Design the piece that holds the top end of a vertical ball screw in a robot's lift and stops the lift if it overruns. It sits on the flat top of an aluminium post, taken as height 0, with the screw's axis as centre. The post has M6 threads 36.5 mm to either side and 7 mm behind the axis. Between them a channel runs down it, open to the front, 60 mm wide and with its floor 21 mm behind the axis; the screw stands in it. The screw carries a 10 × 22 × 6 mm bearing from height 3 to 9, and grows up to 0.1 mm against the post as it warms. Rails rise past the piece, their backs 2 mm in front of the axis, 40.5 to 55.5 mm to either side; their runners come in to 31 mm. Below, a rising bracket 57 mm wide, with a 34 mm nut through it, must land on four urethane stop bolts of 12 mm diameter with M4 studs. A crash pushes up with about 5 kN in all. The space is dry, and 200 are made yearly.

Five kilonewtons of crash load and a free-floating bearing decide this piece. It is milled from 6061, 12 mm thick, with the bearing seat, circlip groove and outline cut in one set-up.

The outline is a T. Its ears, 88 mm wide, stay 1 mm behind the rails' backs; the middle, 58 mm wide, passes between the runners with 2 mm to spare on each side.

The 22 mm seat is 9.4 mm deep, so the bearing has 0.4 mm above it, four times the screw's growth. A circlip below keeps it from dropping out.

The stop bolts hang about 22.5 mm to either side of the axis, clear of the nut. Each side takes 2.5 kN, 14 mm inside its M6 screw, which makes 35 N m. At the weakest section, through the bearing seat, about 12 × 12 mm of metal is left: roughly 120 MPa, under half the alloy's yield. The M6 heads are sunk 6.5 mm.

The part in CadQuery (millimetres):

```python
"""Steady block. Caps the post behind the rails, and carries the top stops. The screw's upper bearing floats in it; it is tightened with the nut run up."""

import cadquery as cq

CLEARANCE = {2: 2.4, 2.5: 2.9, 3: 3.4, 4: 4.5, 5: 5.5, 6: 6.6}
COUNTERBORE = {3: 6.5, 4: 8, 5: 10, 6: 11}
SUNK = {4: 4.5, 5: 5.5, 6: 6.5}  # puts a cap head just under the face
LEAD_IN = 0.5
TOP_STOP = (12, 20, 4)
STEADY_H, STEADY_BEARING, STEADY_RISE, CIRCLIP_RISE, CIRCLIP_D, CIRCLIP_T = 12, (10, 22, 6), 3, 1.5, 23, 1
STEADY_SEAT = STEADY_RISE + STEADY_BEARING[2] + 0.4
CIRCLIP_GROOVE = (CIRCLIP_RISE, CIRCLIP_RISE + CIRCLIP_T + 0.1)
BEARING_BLOCK_W = 58
STEADY_W, STEADY_BACK, STEADY_EAR, STEADY_FRONT, STEADY_CORNER = 88, -20, 1, 14, 3.5

STEADY_HOLES = [(side * 36.5, -7) for side in (-1, 1)]
HIGH_BUMPERS = [(side * x, y) for side in (-1, 1) for x, y in ((22, -13), (23, 8))]

outline = [
    (-STEADY_W / 2, STEADY_BACK),
    (STEADY_W / 2, STEADY_BACK),
    (STEADY_W / 2, STEADY_EAR),
    (BEARING_BLOCK_W / 2, STEADY_EAR),
    (BEARING_BLOCK_W / 2, STEADY_FRONT),
    (-BEARING_BLOCK_W / 2, STEADY_FRONT),
    (-BEARING_BLOCK_W / 2, STEADY_EAR),
    (-STEADY_W / 2, STEADY_EAR),
]

bearing_r = STEADY_BEARING[1] / 2
bore = (
    cq.Workplane("XZ")
    .polyline([
        (0, 0),
        (bearing_r + LEAD_IN, 0),
        (bearing_r, LEAD_IN),
        (bearing_r, CIRCLIP_GROOVE[0]),  # DIN 472 groove
        (CIRCLIP_D / 2, CIRCLIP_GROOVE[0]),
        (CIRCLIP_D / 2, CIRCLIP_GROOVE[1]),
        (bearing_r, CIRCLIP_GROOVE[1]),
        (bearing_r, STEADY_SEAT),
        (bearing_r - 2, STEADY_SEAT),
        (bearing_r - 2, STEADY_H),
        (0, STEADY_H),
    ])
    .close()
    .revolve(360, (0, 0), (0, 1))
)

housing = (
    cq.Workplane("XY")
    .polyline(outline)
    .close()
    .extrude(STEADY_H)
    .edges("|Z")
    .fillet(STEADY_CORNER)
    .faces(">Z")
    .workplane(origin=(0, 0, 0))
    .pushPoints(STEADY_HOLES)
    .cboreHole(CLEARANCE[6], COUNTERBORE[6], SUNK[6])
    .cut(bore)
    .faces(">Z")
    .workplane(origin=(0, 0, 0))
    .pushPoints(HIGH_BUMPERS)
    .hole(TOP_STOP[2])
)

result = housing
```
